Two flexible leads and an air tube plug in from below under a robot's base, side by side and leaving toward +x, and this panel holds their sockets, a brake release button and a battery holder. From its centre, it hangs on three M4 posts at radius 36, at 0°, 120° and 240°, an air pipe of 14 mm comes through at (14, -24), and a cover with an 84 mm window presses a 4 mm wide foam ring against its lower face. The two M12 sockets have 16 mm bodies with flats 14.5 apart and nuts of 19 across flats, the button is M7 with a 10 mm nut, and the holder is M20 with a 24 mm nut; the sockets' shells must be earthed through the posts, splashes reach the lower face, and 300 panels are needed a year.

Everything here is a hole in a flat disc, so the panel is laser-cut from 2.5 mm 5052 sheet and tumbled. A panel of 2.66 would press the foam harder, but that is a steel gauge, in which 5052 isn't stocked; the foam takes up the 0.16 between them. It stays bare, because paint or anodising would insulate the sockets' shells from the posts. A 92 mm disc overlaps the 84 mm window by 4 all round, just the foam's width.

The sockets join the air pipe in one row at x 14, at y 24 and 0, so all three lines leave side by side. Nuts of 19 measure 21.9 across corners; at 24 apart they clear by 2.1.

The socket holes are 16.4 with flats 14.7 apart, which stop a socket from turning while its plug is tightened. The flats are turned by 5° to aim the angled plugs. Button and battery fill the other half, at (-10, 17) and (-15, -10), clear of the posts.

The air pipe's hole is 14.4, which leaves a gap of 0.2 all round, and left open it would let splashes in. The pipe's hexagon, 17 across flats, hides the gap from below but stands 0.5 off the panel. So once the pipe is in, a bead of neutral-cure silicone is laid all round the hexagon, against the panel, and closes that slit. Whenever the pipe is taken out, the bead is cut, and a new one is laid afterwards.

CAD program (FreeCAD, mm):

```python
"""Socket panel."""

import math
import FreeCAD as App
import Part
from FreeCAD import Vector

CLEAR = {3: 3.4, 4: 4.5, 5: 5.5, 6: 6.6, 8: 9.0}
PANEL_D = 92
PANEL_T = 2.5  # a stock thickness of 5052 sheet
PANEL_CIRCLE = 72
POWER_AT, ENCODER_AT, AIR_AT = ((14, y) for y in (24, 0, -24))
OUTLET_TURN = -5
M12_BODY = 16
M12_FLATS, FLATS_PLAY = 14.5, 0.2  # two flats on each socket and in its hole keep it from turning
BUTTON_AT = (-10, 17)
BUTTON_D = 7
BATTERY_AT = (-15, -10)
BATTERY_D = 20
PANEL_PLAY = 0.4  # of what is mounted in it
PIPE_D = 14  # once the pipe is in, silicone round its hexagon seals this hole


def polar(r, angle):
    return r * math.cos(math.radians(angle)), r * math.sin(math.radians(angle))


def circle_of(d, count, start=0):
    return [polar(d / 2, start + 360 * k / count) for k in range(count)]


PANEL_POSTS = circle_of(PANEL_CIRCLE, 3)


def socket_hole():
    width = M12_FLATS + FLATS_PLAY
    hole = Part.makeCylinder((M12_BODY + PANEL_PLAY) / 2, PANEL_T)
    flats = Part.makeBox(2 * M12_BODY, width, PANEL_T, Vector(-M12_BODY, -width / 2, 0))
    return hole.common(flats)


holes = [Part.makeCylinder(CLEAR[4] / 2, PANEL_T, Vector(x, y, 0)) for x, y in PANEL_POSTS]
for x, y in (POWER_AT, ENCODER_AT):
    hole = socket_hole()
    hole.rotate(Vector(0, 0, 0), Vector(0, 0, 1), OUTLET_TURN)
    hole.translate(Vector(x, y, 0))
    holes.append(hole)
for (x, y), d in ((AIR_AT, PIPE_D), (BUTTON_AT, BUTTON_D), (BATTERY_AT, BATTERY_D)):
    holes.append(Part.makeCylinder((d + PANEL_PLAY) / 2, PANEL_T, Vector(x, y, 0)))

panel = Part.makeCylinder(PANEL_D / 2, PANEL_T)
for hole in holes:
    panel = panel.cut(hole)

result = panel
Part.show(result)
```
